The pinion shaft of a small geared drive needs a housing for its two bearings. Positions run backward from the mounting plate's front face, on the shaft's axis.

- Plate: 9 mm thick, 18 mm bore, four 3.4 mm holes on a 31 mm square. The housing mounts from behind and stays below the front face.
- Bearings: 5 x 11 x 5 mm, with flanges 12.5 across and 1 thick. The shaft holds their outer ends at -0.8 and +16 mm.
- Behind: a motor stand, 42 mm square with a 34 mm bore, starts at 15 mm and must be centred on the shaft. M3 screws on the same square pass through to the motor.
- Tooth load: 31 N across the shaft at -15.25 mm.
- 200 a year, indoors.

The shaft overhangs, so the bearings work harder than the teeth: 31 × 28.75 / 11.8 = 76 N at the front one. Their alignment matters most, so one straight bore takes both.

The bore is 10.99 mm for a light press fit, and 14.8 mm long between the two flange faces. Each bearing goes in from its own end until its flange stops it. A 14 mm recess clears the rear flange.

Outside, a 17.94 mm pilot centres the piece in the plate and ends 0.2 mm below its face. A 33.94 mm pilot, 2 mm long, centres the stand. The front pilot and both bearing seats are turned in one chucking, which keeps the shaft true to the plate.

The 6 mm flange between them is milled to 42 mm square, with four 3.4 mm clearance holes. The material is aluminium 6061-T6.

The part in build123d (millimetres):

```python
"""Bearing housing. z = 0 is the front pilot's end, 0.2 mm behind the plate's front face; z runs backward."""

import math
from build123d import *

EDGE = 0.3
PILOT = 0.06  # play of a spigot, off the shaft
BEARING_PRESS = 0.01
CLEAR = {2: 2.4, 3: 3.4, 4: 4.5}  # clearance holes
PLATE_T = 9
DRIVE_BORE = 18
MOTOR_S = 42
MOTOR_PITCH = 31
MOTOR_BOSS = 2
HOUSING_T = 6
STAND_CORNER = 3
STAND_BORE = 34
X_HOUSING, X_STAND = 0.2, PLATE_T + HOUSING_T  # the housing's pilot ends just under the plate's face
BEARING_D = 11
HOUSING_OUT = [(DRIVE_BORE - PILOT, PLATE_T - X_HOUSING), (57.5, HOUSING_T), (STAND_BORE - PILOT, MOTOR_BOSS)]
HOUSING_IN = [(BEARING_D - BEARING_PRESS, X_STAND - X_HOUSING), (14, MOTOR_BOSS)]


def rectangle_holes(width, height, up=0):
    return [(i * width / 2, up + j * height / 2) for i, j in ((1, 1), (-1, 1), (-1, -1), (1, -1))]


def length_of(steps):
    return sum(length for _, length in steps)


def contour(steps, edge=EDGE, bore=False):
    """Corners (radius, z) of a run of steps, each outer corner broken. A pair of diameters is a cone."""
    ends = [d if isinstance(d, tuple) else (d, d) for d, _ in steps]
    way, z, points = (1 if bore else -1), 0, []
    for k, ((first, last), (_, length)) in enumerate(zip(ends, steps)):
        before = way * (ends[k - 1][1] - first) / 2 if k else edge
        after = way * (ends[k + 1][0] - last) / 2 if k + 1 < len(steps) else edge
        a, b = (0 if first != last else max(0, min(edge, drop)) for drop in (before, after))
        for point in ((first / 2 + way * a, z), (first / 2, z + a), (last / 2, z + length - b), (last / 2 + way * b, z + length)):
            if not points or math.dist(point, points[-1]) > 1e-6:
                points.append(point)
        z += length
    return points


def section(outside, inside=None, grooves=(), reliefs=(), edge=EDGE):
    """Half section of a turned piece, with its grooves outside and its reliefs inside."""
    hole = contour(inside, min(edge, EDGE), bore=True) if inside else [(0, 0), (0, length_of(outside))]
    with BuildSketch(Plane.XZ) as half:
        Polygon(*contour(outside, edge), *reversed(hole), align=None)
        for d, z, width in grooves:
            with Locations((d / 2, z)):
                Rectangle(d, width, align=Align.MIN, mode=Mode.SUBTRACT)
        for d, z, width in reliefs:
            with Locations((0, z)):
                Rectangle(d / 2, width, align=Align.MIN, mode=Mode.SUBTRACT)
    return half.sketch


MOTOR_HOLES = rectangle_holes(MOTOR_PITCH, MOTOR_PITCH)

with BuildPart() as housing:
    with BuildSketch():
        RectangleRounded(MOTOR_S, MOTOR_S, STAND_CORNER)
    extrude(amount=length_of(HOUSING_OUT))
    revolve(section(HOUSING_OUT, HOUSING_IN), mode=Mode.INTERSECT)
    with Locations(*MOTOR_HOLES):
        Hole(CLEAR[3] / 2)

result = housing.part
```
